- Seals a floating 28 mm ball in a shut-off valve with a 15 mm passage. One sits on each side of the ball, so 10,000 are needed a year.
- Distances are from the ball's centre along the pipe. The seat lies in a 31 mm pocket whose 1 mm wide shoulder is at 10.2 mm. A flat end face closes the pocket at 14.5 mm, and moves in to 14.4 mm as the bolts are tightened. From 12.25 to 13.5 mm the pocket's wall is open for the body's O-ring, 31 x 1.5 mm, which lies round the seat.
- Ball size varies by 0.02 mm either way.
- When the valve is shut, 63 bar pushes the ball onto the downstream seat.
- The ball must still turn easily after standing, and the seat must stay tight as it wears.
- Water, oil or gas; −20 to +80 °C.

Low breakaway torque and chemical resistance point to PTFE, turned from tube or rod.

A solid ring squeezed between ball and end face would creep and lose its grip. I relieve the back instead: from 23 mm diameter inward it slopes away to 0.3 mm at the 15 mm bore. The inner part becomes a lip that can bend. The spherical face is cut to a 13.96 mm radius, 0.04 mm tighter than the ball. Together with the 0.1 mm that the bolts close, this bends the lip by about 0.15 mm, so it follows wear and the ball's tolerance.

The outside is 30.96 mm for an easy fit in the pocket, and the rim is 4.3 mm thick, filling the space before tightening.

At 63 bar the ball presses with about 1.8 kN on a band 15 to 19 mm across, some 16.5 MPa. That is high for PTFE, the more so at +80 °C, where it is softer. The pocket and end face confine it, except where the wall is open and only the O-ring backs it. Tightness at full pressure is to be tested, at −20 and +80 °C too.

The part in OpenSCAD (millimetres):

```openscad
// Seat.

$fn = 96;

BODY_L = 28.8;
BALL_D = 28;
FLOW_D = 15;
SEAT_D = 31;
SEAT_FRONT = 10.2;
LIP_D = 23;
LIP_RELIEF = 0.3;  // the seat's back is relieved, so that its lip springs against the ball
PRELOAD = 0.04;  // the seat's face is drawn this far into the ball
JOINT_GAP = 0.1;  // drawn with the tie bolts snug; tightened, they shut this gap and bend each seat's lip 0.15 in all
END_AT = BODY_L / 2 + JOINT_GAP;

SEAT = [
    [SEAT_D / 2 - 0.02, SEAT_FRONT],
    [SEAT_D / 2 - 0.02, END_AT],
    [LIP_D / 2, END_AT],
    [FLOW_D / 2, END_AT - LIP_RELIEF]
];

module seat() {
    rotate_extrude()
        difference() {
            polygon(concat([[FLOW_D / 2, SEAT_FRONT]], SEAT));
            circle(r = BALL_D / 2 - PRELOAD);
        }
}

seat();
```
